This is the belly half of the free-flooding outer skin of an underwater camera drone, 5,000 a year. Measure x from the centre plane, y forward from the duct exits, z down from the seam.

- Upper half: same outline, 370 x 210, with two ducts at x ±57.7. Spigots 5.6 across and 1.5 long, cored for 2.9 mm screws, at x/y ±53/349, ±91/343, ±90/215, ±91/102.5, ±31/104, 0/-2.5. Spigots 4.0 across, for 2.2 mm screws, at ±93.6/27 and ±93.6/49.
- Sealed hull: underside at z 31.7 at y 189, falling 2.7° forward, with two troughs 3 deep and 10.8 wide at the mouth, which run along x ±74 from y 177.6 to 238.3, narrow inward by 20° a side and take the bosses for the trim weights; aft wall at y 113 at its rim, but at y 114.1 below the seam at x ±78.7, where it rounds into its corners.
- Duct liners: 63 outside, each with a gate scar below at y 54.
- Round guard at y 189: flange 82.8 x 1.2, spigot 77, screwed to the hull.
- Trim weights: M3 threads at x ±74, y 183, 204 and 233.
- Side panels: one on each side, across the seam; a tongue 1.5 thick lies behind the lips of both halves' rims.
- Window: fixed to the hull, 89.6 x 57.6 at y 358, with 0.2 of play all round.
- Foam floats: one in the tail, y 7 to 100, one in the neck ahead of each duct, y 67.5 to 100, and one in each corner of the nose, y 307 to 354.

It meets sun, salt water and stones, and helps carry a 3.7 kg drone.

ASA keeps its colour and toughness in sunlight, and injection moulding forms the skin, wells and ducts in one piece. Most walls are 2 mm, with 0.6° of draft.

Screws enter from below through deep wells. Their heads seat 3.5 mm from the seam, which leaves a 2 mm floor over each 1.5 mm spigot socket. Only the two sockets at y 215 are round. The other thirteen are 0.6 mm longer fore and aft: a shrinkage scatter of 0.1% over the 351 mm between the end screws is 0.35 mm, and round sockets with 0.3 mm of play would bind.

Low pads bridge the 0.4 mm gap to the hull. Two ribs end 1 mm behind it and guide it as it is laid in, so that the insert bosses find its troughs, whose mouths leave them 1.3 mm. Once it lies on the pads the ribs no longer touch it: after a slide of 0.5 mm aft the troughs' fore ends meet the bosses at y 233. When the guard is on, the guard holds it. Round the guard a 1.2 mm ledge lies between flange and hull, so the guard's screws clamp the shell too. Six bosses take brass M3 inserts. Slots in the shoulder let water through, and a shallow pocket in each duct clears the liner's gate scar.

CAD program (CadQuery, mm):

```python
"""Lower shell. Lies belly up; what names and notes call the deck is here its belly."""

import math
import cadquery as cq

SEAM = 44  # above the floor
WALL, DRAFT, INSIDE_R = 2, 0.6, 1
DECK, TAPER = 25.2, 2.7  # deck height at the duct exits; deck and belly spread toward the nose at this angle
NOSE, NOSE_R, BOW_R = 360, 40.5, 470  # tip, barrel radius, bow in plan
BACK, BACK_DRAFT, SHOULDER_R = 98, 2, 20
SIDE_IN, SIDE_OUT, SIDE_WALL, SIDE_EDGE_R = 96, 105, 1.7, 1.2
SIDE_VENT_Y, SIDE_VENT_W = 298, 6  # floods and drains each side plate
SIDE_AFT, SIDE_FORE = (25, 30.5), (311, SEAM)  # centre and radius of each round end
RIM_LIP, RIM_WIDTH = 1.5, 4.2
TAIL_HALF, TAIL_END, TAIL_EDGE_R = 21.7, -10, 2.5
THRUSTER_X = 57.7
DUCT_R, DUCT_EXIT_R, DUCT_LENGTH, DUCT_LIP, DUCT_GROOVE_Y = 33.5, 29.5, 59, 2.2, 3.5
NECK_R, NECK_END, NECK_CONE, NECK_ROOT = 16.5, 61, 76, (22.3, 104)
NECK_KEY = (1.8, 4.5)  # width and length of the rib that clocks a liner
TIE_YS, TIE_R, TIE_HEIGHT, TIE_CORE_D = (27, 49), 3.6, 8, 3
TIE_WELL_R = 2.3
TIE_SPIGOT_R = 2.1
SLOT_COUNT, SLOT_PITCH, SLOT_SIZE, SLOT_AT = 12, 3, (1.3, 3.8), (59.8, 104.4)
TUNNEL_Y = 189
RECESS_X, RECESS_ANGLE, RECESS_SIZE, RECESS_DEPTH = 71, 20, (34, 12), 0.8
WINDOW_SIZE, WINDOW_CORNER_R, WINDOW_FLARE = (90, 58), 10, (12, 1)
SHELL_SCREWS = [(53, 349, 90), (91, 343, 0), (90, 215, 0), (91, 102.5, 0), (31, 104, 270)]  # x, y, and the way to the nearest wall
TAIL_SCREW_Y = -2.5
WELL_R, WELL_BOSS_R, WELL_FLOOR = 3.05, 4.6, 2  # boss and floor
SCREW_BOSS_R = 2.9
BOSS_SPIGOT = 1.5
DATUM_Y, SPIGOT_TRAVEL = SHELL_SCREWS[2][1], 0.6  # the two spigots amidships locate the shells; the others stand in slots that run fore and aft
RIB = 1.4
INSERT_X, INSERT_YS, INSERT_BOSS_R, INSERT_BOSS_HEIGHT = 74, (-6, 15, 44), 4, 4.8  # y from the tunnel
GUARD_R = 41.5
GUARD_SPIGOT_R = 38.6
GUARD_FLANGE = 1.2
GATE_RELIEF, GATE_POCKET_R = 0.6, 2.6  # room for what is left of a gate
HULL_GAP = 0.4
HULL_AFT = -76
STATION_X = 58
PACK_Y = 81
MOUNT_Y = 49
LINER_AFT, LINER_FORE = (29.7, 30.9), (28.8, 31.5)  # bore and outside
TAIL_FLOAT = (7, 100)
TAIL_STOP_X, TAIL_STOP = 16, (5, 6)  # length and depth of the ribs ahead of the tail float
FLOAT_GAP = 0.3
NECK_STOP_YS = (97, 101.5)
NECK_STOP_RS = (15.5, 20.3)


def tan(angle):
    return math.tan(math.radians(angle))


def polar(radius, angle):
    return radius * math.cos(math.radians(angle)), radius * math.sin(math.radians(angle))


def both_sides(places):
    return [(side * x, *rest) for x, *rest in places for side in (-1, 1)]


def deck_height(y):
    return DECK + y * tan(TAPER)


DECK_PLANE = cq.Plane((0, TUNNEL_Y, deck_height(TUNNEL_Y)), (1, 0, 0), (0, -tan(TAPER), 1))
ABOVE_SEAM = cq.Workplane("XY").box(1000, 1000, 200, centered=(True, True, False))
SCREW_WELLS = [(side * x, y, 90 + side * (way - 90)) for x, y, way in SHELL_SCREWS for side in (-1, 1)] + [(0, TAIL_SCREW_Y, 270)]
INNER_TIES = both_sides([((TAIL_HALF + THRUSTER_X - DUCT_R) / 2, y) for y in TIE_YS])
OUTER_TIES = both_sides([((THRUSTER_X + DUCT_R + SIDE_IN) / 2, y) for y in TIE_YS])
TIES = INNER_TIES + OUTER_TIES
SCREW_SEAT = BOSS_SPIGOT + WELL_FLOOR
INSERTS = both_sides([(INSERT_X, TUNNEL_Y + y) for y in INSERT_YS])


def together(parts):
    """All these parts on one stack, to be joined or cut in one go."""
    return cq.Workplane("XY").newObject([shape for part in parts for shape in part.vals()])


def outline(points, plane="XZ", origin=(0, 0, 0)):
    """A closed polygon."""
    return cq.Workplane(plane, origin=origin).polyline(points).close()


def rounded(width, height, radius):
    """A rectangle with round corners."""
    return cq.Sketch().rect(width, height).vertices().fillet(radius)


def drafted(x, y, z0, radius, z1, draft=DRAFT):
    """A pin that has this radius at z0 and widens toward z1."""
    height = abs(z1 - z0)
    return cq.Workplane(obj=cq.Solid.makeCone(radius, radius + height * tan(draft), height, cq.Vector(x, y, z0), cq.Vector(0, 0, z1 - z0)))


def slotted(x, y, z0, radius, z1, travel):
    """A drafted pin that is longer fore and aft by this travel."""
    if not travel:
        return drafted(x, y, z0, radius, z1)
    width = 2 * (radius + abs(z1 - z0) * tan(DRAFT))
    return cq.Workplane("XY", origin=(x, y, z1)).slot2D(travel + width, width, 90).extrude(z0 - z1, taper=DRAFT)


def rib(start, end, width, tip, root, draft=DRAFT):
    """An upright rib between two points, as wide as given at its tip."""
    start, end = cq.Vector(*start), cq.Vector(*end)
    run, middle, grow = end - start, (start + end) * 0.5, 2 * abs(root - tip) * tan(draft)
    foot = cq.Plane((middle.x, middle.y, root), run, (0, 0, tip - root))
    section = rounded(run.Length + grow, width + grow, (0.7 * min(width, 2) + grow) / 2)
    return cq.Workplane(foot).placeSketch(section).extrude(abs(tip - root), taper=draft)


def leaning(x0, lean0, x1, lean1, depth=0.0):
    """The slab between two planes that stand near x0 and x1 and lean toward +x by these angles."""
    high = SEAM + 6
    return outline([(x0 - depth * tan(lean0), -depth), (x1 - depth * tan(lean1), -depth), (x1 + high * tan(lean1), high), (x0 + high * tan(lean0), high)]).extrude(NOSE + 40, both=True)


def round_ended(aft, fore, inset=0.0, x=0.0):
    """The outline round two circles, each given by centre and radius."""
    (y0, r0), (y1, r1) = (aft[0], aft[1] - inset), (fore[0], fore[1] - inset)
    rise = (r1 - r0) / (y1 - y0)
    top = [(y - r * rise, r * math.sqrt(1 - rise**2)) for y, r in ((y0, r0), (y1, r1))]
    bottom = [(y, -z) for y, z in top]
    return (
        cq.Workplane("YZ", origin=(x, 0, 0))
        .moveTo(*top[0])
        .lineTo(*top[1])
        .threePointArc((y1 + r1, 0), bottom[1])
        .lineTo(*bottom[0])
        .threePointArc((y0 - r0, 0), top[0])
        .close()
    )


def side_slab(inset, x0, x1):
    return round_ended(SIDE_AFT, SIDE_FORE, inset, x0).extrude(x1 - x0)


def about_thruster(points):
    """A ring about the starboard thruster's axis, from its half section (radius, y)."""
    return outline([(-r, y) for r, y in points], "XY", (THRUSTER_X, 0, 0)).revolve(360, (0, 0, 0), (0, 1, 0))


def pair(shape):
    """A starboard feature and its port twin."""
    return shape.mirror("YZ", union=True)


def body_form(inset):
    """Half of the body, this far under the skin: sloping deck, bowed barrel nose, round shoulder."""
    bow_y = NOSE - TUNNEL_Y + (NOSE - TUNNEL_Y) * tan(TAPER) ** 2 / 2 - deck_height(NOSE) * tan(TAPER) - BOW_R
    back, lean = BACK + inset, 100 * tan(BACK_DRAFT)
    half = SIDE_IN + SIDE_WALL / 2 * (inset < WALL)
    return (
        cq.Workplane(DECK_PLANE)
        .workplane(offset=-inset)
        .center(0, bow_y)
        .circle(BOW_R - inset)
        .extrude(-2 * SEAM)
        .edges(">Z")
        .fillet(NOSE_R - inset)
        .intersect(outline([(back - lean, -100), (NOSE + 100, -100), (NOSE + 100, 100), (back + lean, 100)], "YZ").extrude(BOW_R + 30, both=True))
        .edges("|X")
        .edges(">Z")
        .fillet(SHOULDER_R - inset)
        .intersect(leaning(-half, DRAFT, half, -DRAFT))
    )


def body_room():
    """The hollow of the body, rounded where deck, nose and shoulder meet the side walls."""
    return body_form(WALL).edges().filter(lambda e: abs(e.Center().x) > SIDE_IN - 1 and e.Center().z > 0.1).fillet(INSIDE_R)


def tail_form(inset):
    """Half of the tail, this far under the skin; its top lies in the deck."""
    lean = math.sin(math.radians(TAPER))

    def radius(y):
        return deck_height(y) * math.cos(math.radians(TAPER))

    centre, root = (TAIL_END + radius(0)) / (1 - lean), BACK + SHOULDER_R + 8
    return (
        round_ended((centre, radius(centre)), (root + 10, radius(root + 10)), inset)
        .extrude(TAIL_HALF + 1, both=True)
        .intersect(leaning(inset - TAIL_HALF, DRAFT, TAIL_HALF - inset, -DRAFT, 4))
        .cut(cq.Workplane("XY", origin=(0, root, -10)).box(100, 100, 100, centered=(True, False, False)))
        .edges()
        .filter(lambda e: abs(e.Center().x) > 1 and e.Center().z > -1 and e.Center().y < root - 1 and e.Length() > 10)
        .fillet(max(TAIL_EDGE_R - inset, 0.8))
        .intersect(ABOVE_SEAM)
    )


def window_section(depth):
    """The window's outline this far behind the nose's tip."""
    width, height = (size + 2 * (depth - 2) * tan(flare) for size, flare in zip(WINDOW_SIZE, WINDOW_FLARE))
    return rounded(width, height, WINDOW_CORNER_R)


def window_prism(back):
    """The flared prism of the window, from this y out through the nose."""
    front = NOSE + 2
    return (
        cq.Workplane("XZ", origin=(0, back, 0))
        .placeSketch(window_section(NOSE - back), window_section(NOSE - front).moved(cq.Location(cq.Vector(0, 0, back - front))))
        .loft(ruled=True)
    )


def nose_recess():
    """The shallow grip beside the window, with ramps all round."""
    swing = math.degrees(math.asin(RECESS_X / BOW_R))
    place = (
        cq.Location(cq.Vector(0, NOSE - BOW_R, 0), cq.Vector(0, 0, 1), -swing)
        * cq.Location(cq.Vector(0, BOW_R - NOSE_R, -0.5), cq.Vector(1, 0, 0), RECESS_ANGLE - 90)
    )
    sections = [
        rounded(RECESS_SIZE[0] + 3 * (height + 1), RECESS_SIZE[1] + 4.4 * (height + 0.4), 4 + 1.2 * height).moved(cq.Location(cq.Vector(0, 0, NOSE_R + height)))
        for height in (-2.2, 0.8)
    ]
    return cq.Workplane(cq.Plane(place)).placeSketch(*sections).loft(ruled=True).cut(body_form(RECESS_DEPTH))


def duct_bore():
    return about_thruster([(0, -1), (DUCT_EXIT_R, -1), (DUCT_EXIT_R, DUCT_LIP - 0.3), (LINER_AFT[1] + 0.1, DUCT_LIP), (LINER_FORE[1] + 0.1, DUCT_LENGTH - 5), (LINER_FORE[1] + 0.1, DUCT_LENGTH + 1), (0, DUCT_LENGTH + 1)])


def neck_form(inset):
    end = NECK_END - 0.5 * inset
    return about_thruster([(0, end + 1), (NECK_R - inset, end), (NECK_R - inset, NECK_CONE + inset / 10), (NECK_ROOT[0] - inset, NECK_ROOT[1] + inset / 10), (0, NECK_ROOT[1] + inset / 10)])


def side_channel():
    """The groove in the rim that takes a side panel's tongue; it is rounded where the rim meets the inner wall."""
    return (
        side_slab(WALL, SIDE_IN, SIDE_OUT)
        .intersect(leaning(SIDE_IN + SIDE_WALL, DRAFT, SIDE_OUT - RIM_LIP, -DRAFT))
        .faces("<X")
        .edges()
        .filter(lambda e: e.Center().z > 0.1)
        .fillet(INSIDE_R)
    )


def side_opening():
    return side_slab(RIM_WIDTH, SIDE_OUT - 4, SIDE_OUT + 1)


def side_vent():
    """A slot through the inner wall of a side plate, from the seam up to the deck."""
    y, half, top = SIDE_VENT_Y, SIDE_VENT_W / 2, deck_height(SIDE_VENT_Y) - WALL - 0.5
    return outline([(y - half, -1), (y + half, -1), (y + half - 1, top), (y - half + 1, top)], "YZ", (SIDE_IN - 1, 0, 0)).extrude(SIDE_WALL + 2)


def shell_half():
    """What both shells share; the seam lies on z = 0."""
    side = (
        side_slab(0, SIDE_IN - 1, SIDE_OUT + 1)
        .intersect(leaning(SIDE_IN, DRAFT, SIDE_OUT, -DRAFT, 4))
        .edges()
        .filter(lambda e: e.Center().z > -1 and e.Length() > 20)
        .fillet(SIDE_EDGE_R)
    )
    duct = about_thruster([(DUCT_EXIT_R - 0.5, 0.7), (DUCT_EXIT_R + 0.8, 0), (DUCT_R - 1.2, 0.2), (DUCT_R - 0.4, 0.7), (DUCT_R, 1.6), (DUCT_R, DUCT_GROOVE_Y - 0.5), (DUCT_R - 0.35, DUCT_GROOVE_Y), (DUCT_R, DUCT_GROOVE_Y + 0.5),
                           (DUCT_R, DUCT_LENGTH - 1.2), (DUCT_R - 0.7, DUCT_LENGTH - 0.2), (DUCT_EXIT_R - 0.5, DUCT_LENGTH + 0.3)])
    shell = body_form(0).union(together([tail_form(0), pair(side), pair(duct), pair(neck_form(0))]))
    # Webs and bosses tie each duct to the tail and to its side plate
    shell = shell.union(together([rib((x, TIE_YS[0]), (x, TIE_YS[1]), 2 * TIE_R + 0.6, WALL, -1) for x, y in TIES if y == TIE_YS[0]]))
    shell = shell.union(together([drafted(x, y, TIE_HEIGHT, TIE_R, -1) for x, y in TIES]))
    shell = shell.union(together([rib((x - 4.4, y), (x + 4.4, y), 3.6, TIE_HEIGHT - 0.3, -1) for x, y in TIES]))
    shell = shell.intersect(ABOVE_SEAM)
    for room in (body_room(), tail_form(WALL), pair(duct_bore()), pair(neck_form(WALL)), pair(side_channel()), pair(side_opening()), pair(side_vent())):
        shell = shell.cut(room)
    shell = shell.cut(together([drafted(x, y, TIE_HEIGHT - WALL, TIE_CORE_D / 2, -1) for x, y in INNER_TIES]))
    shell = shell.union(together([rib((x, NECK_END + 0.6), (x, NECK_END + NECK_KEY[1]), NECK_KEY[0], NECK_R - 2 * WALL, NECK_R - WALL / 2) for x in (-THRUSTER_X, THRUSTER_X)]))
    # Stops for the neck floats and the tail float
    shell = shell.union(together([rib((x, NECK_STOP_YS[0]), (x, NECK_STOP_YS[1]), RIB, *NECK_STOP_RS) for x in (-THRUSTER_X, THRUSTER_X)]))
    stop, (length, depth) = TAIL_FLOAT[1] - FLOAT_GAP, TAIL_STOP
    shell = shell.union(together([rib((x, stop), (x, stop + length), RIB - 0.3, deck_height(stop) - WALL - depth, deck_height(stop) - WALL / 2) for x in (-TAIL_STOP_X, TAIL_STOP_X)]))
    shell = shell.cut(window_prism(NOSE - 22)).cut(pair(nose_recess()))
    # Flood slots in the shoulder
    slots = (
        cq.Workplane("XY", origin=(*SLOT_AT, deck_height(BACK)))
        .rarray(SLOT_PITCH, 1, SLOT_COUNT, 1)
        .slot2D(SLOT_SIZE[1] + 0.2, SLOT_SIZE[0] + 0.2, 90)
        .extrude(-12, taper=1)
    )
    return shell.cut(pair(slots))


def screw_boss(x, y, way):
    """A boss for a screw's well, with a rib to the nearest wall."""
    dx, dy = polar(9, way)
    return drafted(x, y, 0, WELL_BOSS_R, SEAM).union(rib((x, y), (x + dx, y + dy), 5 if way % 180 else 7.6, 0, SEAM))


def boss_feet(radius):
    """Rounds the roots of the two tall bosses amidships."""
    x, y, _ = SHELL_SCREWS[2]
    foot = (
        cq.Workplane(DECK_PLANE)
        .workplane(offset=-WALL)
        .center(x, y - TUNNEL_Y)
        .circle(radius + 2 * INSIDE_R)
        .extrude(WALL / 2)
        .union(drafted(x, y, 0, radius, deck_height(y) - 0.75 * WALL))
        .edges("%ELLIPSE")
        .fillet(INSIDE_R)
    )
    return pair(foot)


def hull_pads():
    """Low pads that bear on the hull."""
    return (
        cq.Workplane(DECK_PLANE)
        .workplane(offset=-WALL / 2)
        .pushPoints(both_sides([(STATION_X - 13, -52), (STATION_X, PACK_Y + 25)]))
        .slot2D(20, 2 * RIB)
        .extrude(-WALL / 2 - HULL_GAP, taper=10)
    )


def screw_wells(radius=WELL_R):
    return [drafted(x, y, SCREW_SEAT, radius, SEAM) for x, y, _ in SCREW_WELLS]


def tie_wells(radius=TIE_WELL_R):
    return [drafted(x, y, SCREW_SEAT, radius, TIE_HEIGHT + 1) for x, y in OUTER_TIES]


def guard_cone(depth, r0, r1, height):
    """A cone about the tunnel's axis that rises from this far under the deck."""
    return cq.Workplane(obj=cq.Solid.makeCone(r0, r1, height, DECK_PLANE.toWorldCoords((0, 0, -depth)), DECK_PLANE.zDir))


LINER_PARTING = MOUNT_Y - (DUCT_LENGTH - 5)

shell = shell_half().union(together([hull_pads(), boss_feet(WELL_BOSS_R)]))

# Bosses and ribs, ended in the middle of the wall
body_middle, tail_middle = body_form(WALL / 2), tail_form(WALL / 2)
shell = shell.union(together([screw_boss(x, y, way).intersect(tail_middle if x == 0 else body_middle) for x, y, way in SCREW_WELLS]))
shell = shell.cut(together(screw_wells() + tie_wells()))

# Sockets for the upper shell's spigots, and the screws' holes
for places, spigot, hole in ((SCREW_WELLS, SCREW_BOSS_R, 1.6), (OUTER_TIES, TIE_SPIGOT_R, 1.2)):
    pins = [slotted(x, y, top, radius, -1, SPIGOT_TRAVEL * (y != DATUM_Y)) for x, y, *_ in places for top, radius in ((BOSS_SPIGOT, spigot + 0.05), (SCREW_SEAT + 0.5, hole))]
    shell = shell.cut(together(pins))

# A pocket in each duct clears the liner's gate
bore = LINER_FORE[1] + 0.1
shell = shell.cut(together([drafted(x, MOUNT_Y - LINER_PARTING, bore + GATE_RELIEF, GATE_POCKET_R, bore - 1, 20) for x in (-THRUSTER_X, THRUSTER_X)]))

# Stops behind the hull
for x in (-THRUSTER_X - 21, THRUSTER_X + 21):
    shell = shell.union(rib((x, BACK), (x, TUNNEL_Y + HULL_AFT + 0.1), RIB - 0.3, 8, SEAM, 0.8).intersect(body_middle))

shell = shell.union(together([drafted(x, y, deck_height(y) - INSERT_BOSS_HEIGHT, INSERT_BOSS_R, deck_height(y) - WALL / 2) for x, y in INSERTS]))
shell = shell.cut(cq.Workplane("XY").pushPoints(INSERTS).circle(2).extrude(SEAM))

# Ledge for the guard, which clamps it to the hull
shell = (
    shell.union(guard_cone(WALL + HULL_GAP, GUARD_R + 1, GUARD_R + 2, WALL / 2 + HULL_GAP))
    .cut(guard_cone(GUARD_FLANGE, GUARD_R + 0.05, GUARD_R + 0.25, 2 * GUARD_FLANGE))
    .cut(guard_cone(3 * GUARD_FLANGE, GUARD_SPIGOT_R - 0.05, GUARD_SPIGOT_R + 0.25, 4 * GUARD_FLANGE))
)

result = shell
```
